At each end of a robot shoulder's travel, the arm's lug runs sideways into a replaceable buffer on a hard steel post. The post's stem is 20.05 mm in diameter and stands 16.5 mm above a 40 mm collar; the lug covers all but the lowest 3.5 mm of that height, and has to meet the buffer 20 mm from the stem's axis. The drive's 15 kN may leave no more than a mark, while a runaway of about 290 J has to be absorbed at no more than 55 kN; each robot has two, which makes 3,000 a year, in a workshop with oil and weld spatter.

Rubber would give under the drive's own push and shift the end of travel, and it suffers from spatter. Soft metal stays put under 15 kN and crushes only in a runaway, so this is a plain ring of 1050-H14 aluminium, turned from bar.

The stop position sets the outside at 40 mm and the stem sets the bore at 20 mm, which leaves a 10 mm wall to crush. Taking 290 J in 7 mm means a mean force of 290 / 0.007 = 41 kN, with 3 mm of wall left. The force climbs as the lug's mark widens, and the 55 kN allowed is only a third above that mean, so the peak may yet pass it. Crush depth and peak force are estimates to be tested.

The ring is 16.5 mm high, flush with the stem's end, so the lug loads about 12 mm of it. Its bore is 0.05 under the stem: it presses on and needs no screw. Being round, it can go on at any angle. All edges have 1 mm chamfers, which also start it on the stem.

The part in build123d (millimetres):

```python
"""Buffer, drawn along the post's axis. z counts from the robot's middle plane: the post's collar is at 49.5, and the stem's end at 66."""

from math import radians, tan
from typing import NamedTuple
from build123d import *

LEAD = 0.5  # lead-in chamfer
EDGE_BREAK = 0.5
SQUEEZED = 0.8  # the share of its cord that an O-ring keeps
POINT = 140  # drill point


def sign(v):
    return 1 if v > 0 else -1


class Seat(NamedTuple):
    """A round cut from top to floor: a faced boss, a register or a bearing seat. cored: the hole that is there already."""
    frame: Plane
    top: float
    floor: float
    d: float
    at: tuple = (0, 0)
    cored: float = 0
    lead: float = 0


class Flat(NamedTuple):
    """A milled face, pocket or key seat over span = (u0, u1, v0, v1)."""
    frame: Plane
    top: float
    floor: float
    span: tuple
    corner: float = 11


class Groove(NamedTuple):
    """An O-ring's groove in a face, along a rounded rectangle."""
    frame: Plane
    top: float
    way: int
    span: tuple
    corner: float
    cord: float = 1.5
    width: float = 2

    @property
    def floor(self):
        return self.top + self.way * SQUEEZED * self.cord


class Rim(NamedTuple):
    """The edge round a face or an opening, broken all along. at: a point near that edge."""
    frame: Plane
    top: float
    way: int
    at: tuple

    @property
    def floor(self):
        return self.top + self.way * EDGE_BREAK


class Holes(NamedTuple):
    """Drilled holes, with a thread (size, depth), a counterbore (diameter, depth), a countersink or a reamed depth. With d = 0, the counterbore alone."""
    frame: Plane
    top: float
    floor: float
    points: tuple
    d: float
    thread: tuple = ()
    counterbore: tuple = ()
    countersink: float = 0
    reamed: float = 0
    fine_pitch: float = 0


class Round(NamedTuple):
    """A turned outline: (radius, z) up the outside, and up the bore."""
    outer: tuple
    inner: tuple = ()


def stepped(z0, outer, inner=(), edge=LEAD):
    """Steps (diameter, up to z) from z0, with a chamfer on every edge that stands out."""
    def side(steps, out):
        points, z = [], z0
        for k, (d, end) in enumerate(steps):
            rises = [out * (d - steps[j][0]) / 2 if 0 <= j < len(steps) else 9 for j in (k - 1, k + 1)]
            a, b = (max(0, min(edge, rise / 2)) for rise in rises)
            points += [(d / 2 - out * a, z)] * bool(a) + [(d / 2, z + a), (d / 2, end - b)] + [(d / 2 - out * b, end)] * bool(b)
            z = end
        return tuple(points)
    return Round(side(outer, 1), side(inner, -1))


BUFFER_D = 40
BUFFER_HIGH = 20
J2_BOSS = 46
POST_STEM = 20
POST_COLLAR = J2_BOSS + 3.5
BUFFER = stepped(POST_COLLAR, [(BUFFER_D, J2_BOSS + BUFFER_HIGH)], [(POST_STEM, J2_BOSS + BUFFER_HIGH)], 1)


def outline(plane, points, corner=0):
    """A face on plane through points (u, v) or (u, v, corner radius)."""
    with BuildSketch() as sketch:
        add(Face(Wire.make_polygon([p[:2] for p in points])))
        for p in points:
            if r := (p[2] if len(p) > 2 else corner):
                fillet(sketch.vertices().sort_by_distance((*p[:2], 0))[0], r)
    return plane * sketch.sketch.face()


def corners(u0, u1, v0, v1):
    return (u0, v0), (u1, v0), (u1, v1), (u0, v1)


def prism(frame, points, z0, z1, corner=0, edge=0):
    with BuildPart() as part:
        extrude(outline(frame.offset(z0), points, corner), z1 - z0, dir=frame.z_dir)
        if edge:
            ends = part.faces().sort_by(Axis(frame.origin, frame.z_dir))
            fillet(ends[0].edges() + ends[-1].edges(), edge)
    return part.part


def spun(points):
    """Points (radius, z) revolved about z."""
    return Solid.revolve(Face(Wire.make_polygon([(r, 0, z) for r, z in points])), 360, Axis.Z)


def turned(shape):
    return spun([*shape.outer, *(shape.inner[::-1] or [(0, shape.outer[-1][1]), (0, shape.outer[0][1])])])


def facing(frame, at, z, way=1):
    return Plane(frame.from_local_coords((*at, z)), frame.x_dir, frame.z_dir * way).location


def removed(cut):
    """What one cut takes away."""
    way, depth = sign(cut.top - cut.floor), abs(cut.top - cut.floor)
    if isinstance(cut, Flat):
        return [prism(cut.frame, corners(*cut.span), *sorted((cut.top, cut.floor)), cut.corner)]
    if isinstance(cut, Groove):
        outer, inner = (Flat(cut.frame, cut.top, cut.floor, tuple(v + s * more for v, s in zip(cut.span, (-1, 1, -1, 1))), cut.corner + more) for more in (cut.width / 2, -cut.width / 2))
        return [removed(outer)[0] - removed(inner)[0]]
    r = cut.d / 2
    if isinstance(cut, Seat):
        wall, points = [(r + cut.lead, 0)] + [(r, -cut.lead)] * bool(cut.lead) + [(r, -depth), (0, -depth)], [cut.at]
    else:
        wide, deep = cut.thread or cut.counterbore or (cut.d + 0.2, cut.reamed)
        mouth = [(wide / 2, 0), (wide / 2, -deep), (r, -deep)] if deep else [(cut.countersink / 2, 0), (r, r - cut.countersink / 2)] if cut.countersink else [(r, 0)]
        wall, points = mouth + [(r, -depth), (0, -depth - r / tan(radians(POINT / 2)))] * bool(r), cut.points
    tool = spun([(0, 0), *wall])
    return [facing(cut.frame, p, cut.top, way) * tool for p in points]


def rim_of(shape, cut):
    """A rim's wire, and whether it lies round an opening."""
    level, near = cut.frame.offset(cut.top), cut.frame.from_local_coords((*cut.at, cut.top))
    faces = [face for face in shape.faces().filter_by(level) if level.contains(face.center(), 0.001)]
    return min(((wire, wire in face.inner_wires()) for face in faces for wire in face.wires()), key=lambda rim: rim[0].distance_to(near))


def rim_chamfer(shape, cut, over=0.2):
    """What a chamfer takes from a rim; it runs out past a drafted wall."""
    wire, opening = rim_of(shape, cut)
    out, down = sign(not opening), cut.frame.z_dir * cut.way
    land = Face(wire.offset_2d(-out * (EDGE_BREAK + over), Kind.INTERSECTION)).translate(down * -over)
    neutral, cone = Plane(land.center(), z_dir=down), Solid.extrude(land, down * (EDGE_BREAK + 3 * over))
    cone = cone.draft(cone.faces().filter_by(neutral, reverse=True), neutral, -45 * out)
    wall = Solid.extrude(Face(wire.offset_2d(out * over, Kind.INTERSECTION)), down * (EDGE_BREAK + 2 * over))
    return cone - wall if opening else wall - cone


blank = turned(BUFFER)
cuts = {}

with BuildPart() as part:
    add(blank)
    for kind in (Flat, Groove, Seat, Holes):
        if tools := [solid for cut in cuts.values() if isinstance(cut, kind) for solid in removed(cut)]:
            add(tools, mode=Mode.SUBTRACT)
    for tool in [rim_chamfer(part.part, cut) for cut in cuts.values() if isinstance(cut, Rim)]:
        add(tool, mode=Mode.SUBTRACT)

result = part.part
```
